This elbow-shaped housing holds a robot joint's drive and joins it to the next link at a right angle. Take the crossing of the two axes as zero. At z = -60 a gear seats with a Ø74 body, a Ø90 flange, twelve M3 screws on Ø82 and a Ø3 dowel at x = 41; the drive behind it is Ø72 and ends at z = 22. At x = 51 the housing meets a face with a Ø32 spigot 3 mm long, sixteen M3 threads on Ø48 and a Ø3 dowel hole 24 mm toward the gear end. Those screws are driven from inside, before the drive goes in. A plastic cap, Ø93.6 with a 2 mm wall, closes the back on a plane that rises 44° toward the port and passes through x = 47, z = 47; foam 1.7 mm thick when squeezed lies between, and the cap needs locating sideways. It carries 125 N m of bending and 107 N m of torque, among welding spatter. We need 600 a year.

A curved, hollow shell at 600 a year suits sand casting in A356: one pattern and one core, with 3.5 mm walls. Only what mates is milled, and the skin is painted.

The gear's Ø74 seat is 13 mm long, and its twelve threads are 7.5 mm deep. The port flange is 7 mm thick under the screw heads, on a spotface Ø54.5 that trues the cast inside. At 107 N m each port screw's share is 107 / 0.024 / 16 = 279 N.

The slanted mouth gives a long driver a way to the port screws. Round it runs a milled land for the foam. Inside the land a tongue 3.5 mm high and 1.5 mm thick locates the cap with 0.2 mm of play, on a ledge 4 mm thick. Tongue and ledge stop short of the mouth's low end, where the barrel's wall is the land. The smaller wrist housing, drawn by the same rule, needs that opening for its driver. Here the driver would pass anyway: the lowest port screws lie at z = -23.5, and a tongue carried round would reach only z = -36.

A pressed dowel at each flange sets the angle; the round seats do the centring.

The part in FreeCAD (millimetres):

```python
"""Shoulder housing."""

import FreeCAD as App
import Part
from FreeCAD import Vector
from math import cos, radians, sin, tan

PITCH = {3: 0.5}
CLEAR = {3: 3.4}
LEAD_IN = 0.5
DOWEL_D = 3
DOWEL_L = 8

# strain wave gear
CASE_PCD = 82
CASE_SCREWS = 12
BODY_D = 74
OUT_PCD = 48
OUT_SCREWS = 16
PILOT_D = 32
MATE_T = 7  # flange that is screwed to the output

# An elbow-shaped joint housing. The axes cross at the origin; the output faces -z, the port +x.
D = 94
NOSE = 60  # to the output end
PORT = 51  # to the port face
CROWN = 59  # to the top of the cap
RIM = 44  # slant of the cap's rim
CAST_WALL, SEAT_L, SPOT_DEPTH, SPOT_MARGIN, CAST_FILLET = 3.5, 13, 1.5, 6.5, 2
FULLNESS, OVERRUN = 6, 4  # of the housings' bend: 2 would be a torus; the loft runs on past both faces
CAP_WALL = 2
CAP_DRAFT = 0.6
CORE_DRAFT = 1.1
GASKET_GAP = 1.7
TONGUE_H, TONGUE_T, TONGUE_PLAY, LEDGE_T, RIM_DEPTH = 3.5, 1.5, 0.2, 4, 8  # the rim's tongue locates the cap and backs its gasket
TONGUE_INSET = CAP_WALL + TONGUE_PLAY
TONGUE_START = -0.39 * D  # tongue and ledge stop short of the rim's low end: there the barrel's wall is the land


def polar(d, angles):
    return [(d / 2 * cos(radians(a)), d / 2 * sin(radians(a))) for a in angles]


def circle_of(d, count):
    """A screw circle that leaves the x axis free for dowel and cable."""
    return polar(d, [(k + 0.5) * 360 / count for k in range(count)])


def plane(origin, x_dir, z_dir):
    return App.Placement(origin, App.Rotation(x_dir, z_dir.cross(x_dir), z_dir, "ZXY"))


def placed(shape, placement):
    return shape.transformed(placement.toMatrix())


def half_section(profile):
    points = [Vector(r, 0, z) for r, z in profile]
    return Part.Face(Part.makePolygon(points + points[:1]))


def turned(face):
    return face.revolve(Vector(0, 0, 0), Vector(0, 0, 1), 360)


def hole(d, depth, kind="drill"):
    """A hole that enters a face. kind: "drill", "ream" or "tap"; the last two are blind."""
    floor = [(0, -depth)]
    if kind != "drill":
        # The drill that goes first: its diameter and full depth.
        pilot, full = (d - PITCH[d], depth + 3 * PITCH[d]) if kind == "tap" else (round(d - 0.2, 1), depth + 1)
        floor = [(pilot / 2, -depth), (pilot / 2, -full), (0, -full - 0.3 * pilot)]
    return turned(half_section([(0, 0), (d / 2, 0), (d / 2, -depth), *floor]))


def holes(face, at, tool):
    return [placed(tool, face * App.Placement(Vector(x, y, 0), App.Rotation())) for x, y in at]


def bend(d, nose, port):
    """The housing's flowing quarter turn: ellipses on planes that fan about its inner corner."""
    a, b = port + OVERRUN, nose + OVERRUN
    sections = []
    for angle in range(0, 91, 6):
        c, s = cos(radians(angle)), sin(radians(angle))
        full = (c ** FULLNESS + s ** FULLNESS) ** (-1 / FULLNESS)
        stretch = App.Matrix()
        stretch.scale(full * d / 2, d / 2, 1)
        ellipse = Part.Wire(Part.makeCircle(1)).transformGeometry(stretch)
        fan = plane(Vector(a - a * full * c, 0, b * full * s - b), Vector(-c, 0, s), Vector(s, 0, c))
        sections.append(placed(ellipse, fan).Wires[0])
    return Part.makeLoft(sections, True, False, False, 8)


def rim_plane():
    """The slanted split between housing and cap; it runs out at the top of the port."""
    c, n = cos(radians(RIM)), sin(radians(RIM))
    return plane(Vector(0, 0, D / 2 * (1 - n / c)), Vector(c, 0, n), Vector(-n, 0, c))


rim = rim_plane()
rim_normal = rim.Rotation.multVec(Vector(0, 0, 1))
port_face = plane(Vector(PORT, 0, 0), Vector(0, 0, 1), Vector(1, 0, 0))
nose_face = plane(Vector(0, 0, -NOSE), Vector(1, 0, 0), Vector(0, 0, -1))


def housing_wedge():
    """The three machined faces seen from the side: output end, port and rim."""
    slope, rise = tan(radians(RIM)), rim.Base.z
    profile = half_section([((-NOSE - rise) / slope, -NOSE), (PORT, -NOSE), (PORT, PORT * slope + rise)])
    return profile.translated(Vector(0, -D, 0)).extrude(Vector(0, 2 * D, 0))


def cap_section(wall=0):
    """Drafted skirt, rounded shoulder and shallow dome."""
    r, dome, draft = D / 2 - 0.2 - wall, 1.5 * D, radians(CORE_DRAFT if wall else CAP_DRAFT)
    radius, shoulder = dome - wall, 0.25 * D - wall
    middle = Vector(0, 0, CROWN - dome)
    out, up = Vector(cos(draft), 0, sin(draft)), Vector(-sin(draft), 0, cos(draft))

    # the shoulder's arc touches both skirt and dome
    across = r * cos(draft) - middle.z * sin(draft) - shoulder
    along = ((radius - shoulder) ** 2 - across ** 2) ** 0.5
    to_centre = out * across + up * along
    centre = middle + to_centre
    toward = to_centre * (1 / to_centre.Length)
    skirt_end = centre + out * shoulder
    dome_end = middle + toward * radius
    shoulder_mid = centre + (out + toward).normalize() * shoulder
    dome_mid = middle + (toward + Vector(0, 0, 1)).normalize() * radius
    top = middle + Vector(0, 0, radius)

    foot = Vector(0, 0, -NOSE)
    corner = Vector(r + NOSE * tan(draft), 0, -NOSE)
    return Part.Face(Part.Wire([
        Part.LineSegment(foot, corner).toShape(),
        Part.LineSegment(corner, skirt_end).toShape(),
        Part.Arc(skirt_end, shoulder_mid, dome_end).toShape(),
        Part.Arc(dome_end, dome_mid, top).toShape(),
        Part.LineSegment(top, foot).toShape(),
    ]))


def cap_outline(inset=0, height=GASKET_GAP):
    """The cap's section at this height over the rim, so far inside its skin, laid flat."""
    level = rim * App.Placement(Vector(0, 0, height), App.Rotation())
    cap = placed(turned(cap_section(inset)), level.inverse())
    return cap.common(Part.makePlane(4 * D, 4 * D, Vector(-2 * D, -2 * D, 0))).Faces[0]


def rim_outline(inset):
    """What stays so far inside the cap's skin over the tongue's whole height."""
    return cap_outline(inset).common(cap_outline(inset, TONGUE_H)).Faces[0]


def tongue_outline():
    return rim_outline(TONGUE_INSET).common(Part.makePlane(2 * D, 2 * D, Vector(TONGUE_START, -D, 0))).Faces[0]


def housing_room():
    """The cored room behind the gear's seat, the port's flange and the rim's ledge"""
    limits = Part.makeBox(D + PORT - MATE_T - SPOT_DEPTH, 2 * D, 2 * D, Vector(-D, -D, SEAT_L - NOSE))
    room = bend(D - 2 * CAST_WALL, NOSE, PORT).common(limits).Solids[0]
    ends = Part.Compound([f for f in room.Faces if isinstance(f.Surface, Part.Plane)])
    room = room.makeFillet(CAST_FILLET, ends.Edges)
    for turn in (45, -45):  # each end of the ledge stands square to the wall
        block = Part.makeBox(2 * D, 2 * D, D, Vector(0, -D, 0))
        ledge = App.Placement(Vector(-0.11 * D, 0, -LEDGE_T), App.Rotation(Vector(0, 0, 1), turn))
        room = room.cut(placed(block, rim * ledge))
    return room


inside, pilot, seat, spot = -MATE_T, PILOT_D / 2, BODY_D / 2, (OUT_PCD + SPOT_MARGIN) / 2

housing = bend(D, NOSE, PORT).common(housing_wedge())
flanks = placed(cap_outline(), rim).extrude(rim_normal * -RIM_DEPTH)
housing = housing.fuse(flanks).removeSplitter()  # the flanks run out flush with the cap
housing = housing.cut(housing_room())
housing = housing.fuse(placed(tongue_outline(), rim).extrude(rim_normal * TONGUE_H))
tongue_top = rim * App.Placement(Vector(0, 0, TONGUE_H), App.Rotation())
opening = placed(rim_outline(TONGUE_INSET + TONGUE_T), tongue_top)
housing = housing.cut(opening.extrude(rim_normal * -(TONGUE_H + LEDGE_T + 1)))

gear_seat = [(0, 0), (seat + LEAD_IN, 0), (seat, LEAD_IN), (seat, SEAT_L + 1), (0, SEAT_L + 1)]
housing = housing.cut(turned(half_section(gear_seat)).translated(Vector(0, 0, -NOSE)))
port_seat = [(0, 0), (pilot + LEAD_IN, 0), (pilot, -LEAD_IN), (pilot, inside), (spot, inside), (spot, inside - 3), (0, inside - 3)]
housing = housing.cut(placed(turned(half_section(port_seat)), port_face))

# The holes that dowels are pressed into, to half their length.
dowel_hole = hole(DOWEL_D, DOWEL_L / 2, "ream")
seat_holes = holes(nose_face, circle_of(CASE_PCD, CASE_SCREWS), hole(3, 7.5, "tap"))
seat_holes += holes(nose_face, [(CASE_PCD / 2, 0)], dowel_hole)
# The screws through a flange that sits on a gear's output, and the dowel that is pressed into it.
flange_holes = holes(port_face, circle_of(OUT_PCD, OUT_SCREWS), hole(CLEAR[3], MATE_T))
flange_holes += holes(port_face, [(-OUT_PCD / 2, 0)], dowel_hole)

result = housing.cut(seat_holes + flange_holes)
Part.show(result)
```
